Four of these stand between a spray tank and the deck above it, 800 a year in all, with the plate's underside 39.1 mm above the plastic flange of a threaded boss. The flange is 26 mm across with a central pilot 10 mm in diameter and 2 mm high, and an M5 screw comes down through the plate into the boss; each place may see 120 N in a 3 g landing. Two neighbours stand 130 mm apart, and between them a lid 108 mm across must slide out, its underside 12 mm above the flange, in an area wetted by pesticide.

The screw takes any pull, so the post is a turned sleeve that the screw clamps: 6061, 39.1 mm long, with a 5.5 mm bore.

The shank is 10 mm. Two of them leave 120 mm, so the lid passes with 6 mm on each side. That shank is narrower than the 10.2 mm seat that must fit over the pilot, so it could not rest on the flange at all. A foot 16 mm across gives a ring of about 95 mm², inside its chamfers, to press on the plastic. It is 4 mm thick and tapers back to the shank by 7 mm, below the lid's path.

The seat is 2.5 mm deep for a 2 mm pilot, so the foot lands on the flange and not on the pilot's top. Anodising keeps the spray off the metal.

CAD program (OpenSCAD, mm):

```openscad
// Tank post.

$fn = 96;

CLEAR_5 = 5.5;  // ISO 273, medium
ARM_Z = 441;
PLATE = 1.9;
DECK_GAP = 44;
LOWER_TOP = ARM_Z - DECK_GAP / 2;
LOWER_Z = LOWER_TOP - PLATE;
BAR_D = 16;
RAIL_Z = 100;
TANK_Z = RAIL_Z + BAR_D / 2;
TANK_H = 268;
BOSS_FLANGE = [26, 2];
POST_D = 10;
POST_FOOT_D = 16;
POST_FOOT = 4;
POST_SEAT = [10.2, 2.5];  // diameter, depth
POST_L = LOWER_Z - (TANK_Z + TANK_H) - BOSS_FLANGE[1];
POST_CHAMFER = 0.3;

// Half section of the post: radius, height
module half_section() {
    c = POST_CHAMFER;
    polygon([
        [POST_SEAT[0] / 2, c],
        [POST_SEAT[0] / 2 + c, 0],
        [POST_FOOT_D / 2 - c, 0],
        [POST_FOOT_D / 2, c],
        [POST_FOOT_D / 2, POST_FOOT],
        [POST_D / 2, POST_FOOT + 3],
        [POST_D / 2, POST_L - c],
        [POST_D / 2 - c, POST_L],
        [CLEAR_5 / 2 + c, POST_L],
        [CLEAR_5 / 2, POST_L - c],
        [CLEAR_5 / 2, POST_SEAT[1]],
        [POST_SEAT[0] / 2, POST_SEAT[1]]
    ]);
}

rotate_extrude() half_section();
```
